Each shoulder restraint on a ride is locked by two pawls, which swing on a long fixed rod. Something has to keep each pawl in line with its ratchet.

- The rod is 20 mm in diameter.
- Measured along it from the side of a steel rib, the pawl's near face should lie 14 mm away.
- On the pawl's other side, a long sleeve of 463.5 mm on the same rod keeps it apart from the second pawl.
- The pawl must swing freely through 11°, moved only by a light spring.
- The part is threaded onto the rod as the rod is pushed in, and comes off again at service.
- It carries no load but a light sideways touch from the pawl.
- Damp outdoor air.
- 384 a year.

A loose sleeve does this without a groove, a clip or a set screw on the rod, and the rod can still be pulled out at service.

Its length is 13.5 mm. That leaves 0.5 mm of play in the 14 mm space, so the pawl is held in line but never pinched, and its light spring can still move it.

Standard tube of 26.9 × 3.2 mm has a nominal bore of 20.5 mm, and its wall gives the pawl a flat ring to run against. As bought it may not pass over the 20 mm rod: with the diameter 0.5 mm under and the wall 10% over, the bore is only 19.4 mm, and welded tube has a seam inside as well. So each piece is drilled through at 20.5 mm.

With almost no load, mild steel S235 is enough. The pieces are sawn from the length, drilled through and zinc-plated against the damp.

The part in CadQuery (millimetres):

```python
"""Short spacer."""

import cadquery as cq

SEAT_PITCH = 520
RIB_T = 4
LOCK_X = 238
LOCK_T = 12
PAWL_SPACER = (26.9, 3.2)


def round_tube(d, wall, length):
    """A tube along +x."""
    return cq.Workplane("YZ").circle(d / 2).circle(d / 2 - wall).extrude(length)


BAY = SEAT_PITCH - RIB_T
SHORT_SPACER_L = BAY / 2 - LOCK_X - LOCK_T / 2 - 0.5


def make_short_spacer():
    return round_tube(*PAWL_SPACER, SHORT_SPACER_L)


result = make_short_spacer()
```
